- The arm on a servo's output shaft, which pushes and pulls the wire links of an air flap.
- Shaft: 25-tooth spline, 5.9 mm over the tips and 5.4 mm at the roots, 4.5 mm long. The fixed case ends 4.6 mm below the shaft's end face.
- A 2.6 mm screw goes into the shaft's end; its head is 4.6 mm across and 1.7 mm high.
- Links on one side: 1.4 mm wire at 6 mm from the axis, 1.8 mm wire at 9 and 12 mm. On the opposite side: 1.4 mm wire at 6 mm, 1.8 mm at 9 mm.
- Room: 20 mm round the axis, 5.5 mm above the shaft's end with the screw in.
- Jam load: 0.37 N m, so 31 N at 12 mm or 62 N at 6 mm.
- Damp air, 0 to 50 °C; 200,000 a year.

The links set the plan: three holes on a 17.5 mm arm, two on a 12.5 mm arm opposite. Each hole is 0.2 mm over its wire, so 1.6 mm at 6 mm and 2 mm further out.

With 31 N at 12 mm, the section through the inner hole bends with 31 × 6 = 186 N mm. An arm 7 mm wide and 2.6 mm thick carries that at about 9 MPa. Strength is easy there; the fine serration decides the material. Glass-filled nylon keeps its small teeth from slipping, and moulding forms them at no extra cost.

The hub is 8.4 mm across, which leaves about 1.2 mm round the socket, and it blends into the arm's flanks. The socket is 4.2 mm deep, with a lead-in. Its floor seats on the shaft's end, so the screw clamps a solid 1.3 mm web and the hub stays 0.4 mm clear of the case. The screw's head sinks 1.2 mm into the arm.

The mould parts at the underside of the arms, with the gate in the blunt end.

The model, in build123d:

```python
"""Horn, with Z up the shaft's axis from the hub's lower end; the shaft's end face is at z = 4.2.

HORN_Z and SPLINE_TOP are heights above the servo's base.
"""

from math import cos, pi, sin
from build123d import *

DRAFT, INNER_DRAFT = 0.5, 1
SPLINE_TEETH, SPLINE_D, SPLINE_ROOT_D, SPLINE_PLAY = 25, 5.9, 5.4, 0.05
SPLINE_TOP = 46
SPLINE_LEAD = 0.4
HORN_Z, HORN_H, HORN_HUB_D, HUB_BLEND_H = 41.8, 6.7, 8.4, 2
ARM_LONG, ARM_SHORT, ARM_W, ARM_T = 17.5, 12.5, 7, 2.6
LONG_END_R, SHORT_END_R, ARM_EDGE_R = 3, 2.2, 0.5
BLUNT_BEVEL_L, BLUNT_BEVEL_H = 1.6, 0.8
LINK_FIRST, LINK_PITCH, LINKS_LONG, LINKS_SHORT = 6, 3, (1.6, 2, 2), (1.6, 2)  # hole sizes from the hub outward
HORN_SEAT_D, HORN_SEAT_DEPTH = 4.8, 1.2
HORN_SCREW_CLEAR = 2.8
UP = (Align.CENTER, Align.CENTER, Align.MIN)


def level(z):
    return Plane.XY.offset(z)


def rims(part, z):
    """The edges that lie in the level z."""
    return part.edges().filter_by(lambda e: all(abs((e @ t).Z - z) < 1e-4 for t in (0, 0.4, 1)))


def drafted(sketch, amount, angle=DRAFT, end_r=0):
    """The sketch drawn up or down along Z, its walls leaning inward by the draft and its far end rounded by end_r."""
    start = Plane(sketch.faces()[0].center(), z_dir=(0, 0, amount))
    prisms = [Solid.extrude(face, (0, 0, amount)) for face in sketch.faces()]
    prisms = [prism.draft([f for f in prism.faces() if abs(f.normal_at().Z) < 0.5], start, angle) for prism in prisms]
    return [prism.fillet(end_r, rims(prism, start.origin.Z + amount)) if end_r else prism for prism in prisms]


def spline_outline(z, play=0, turned=0):
    """The serration of the output shaft, with flats on its tips and roots."""
    step = 2 * pi / SPLINE_TEETH
    form = [(SPLINE_ROOT_D, -0.4), (SPLINE_D, -0.13), (SPLINE_D, 0.13), (SPLINE_ROOT_D, 0.4)]
    with BuildSketch(level(z)) as serration:
        Polygon([((d + play) / 2 * cos((k + f) * step), (d + play) / 2 * sin((k + f) * step)) for k in range(SPLINE_TEETH) for d, f in form], align=None, rotation=turned)
    return serration.sketch


under = HORN_H - ARM_T
with BuildPart() as horn:
    with BuildSketch(level(under)) as arm:
        with Locations(((ARM_LONG - ARM_SHORT) / 2, 0)):
            Rectangle(ARM_LONG + ARM_SHORT, ARM_W)
        fillet(arm.vertices().group_by(Axis.X)[-1], LONG_END_R)
        fillet(arm.vertices().group_by(Axis.X)[0], SHORT_END_R)
    extrude(amount=ARM_T, taper=INNER_DRAFT)
    fillet(rims(horn, HORN_H), ARM_EDGE_R)
    with BuildSketch(Plane.XZ):
        Polygon((-ARM_SHORT, HORN_H - BLUNT_BEVEL_H), (BLUNT_BEVEL_L - ARM_SHORT, HORN_H), (-ARM_SHORT, HORN_H), align=None)
    extrude(amount=ARM_W, both=True, mode=Mode.SUBTRACT)
    with BuildSketch(level(under), mode=Mode.PRIVATE) as hub:
        Circle(HORN_HUB_D / 2)
    add(drafted(hub.sketch, -under, INNER_DRAFT))
    # The hub blends into the arm's flanks
    with Locations((0, 0, under)):
        Cone(HORN_HUB_D / 2, ARM_W / 2 - ARM_EDGE_R / 2, HUB_BLEND_H, align=UP)
    # Link holes
    for side, sizes in (1, LINKS_LONG), (-1, LINKS_SHORT):
        for k, d in enumerate(sizes):
            with Locations((side * (LINK_FIRST + k * LINK_PITCH), 0, HORN_H)):
                Hole(d / 2)
    # Spline socket with its lead-in
    add(drafted(spline_outline(0, SPLINE_PLAY), SPLINE_TOP - HORN_Z), mode=Mode.SUBTRACT)
    Cone(SPLINE_D / 2 + SPLINE_LEAD / 2, SPLINE_D / 2 - SPLINE_LEAD, 1.5 * SPLINE_LEAD, align=UP, mode=Mode.SUBTRACT)
    with Locations((0, 0, HORN_H)):
        CounterBoreHole(HORN_SCREW_CLEAR / 2, HORN_SEAT_D / 2, HORN_SEAT_DEPTH)

result = horn.part
```
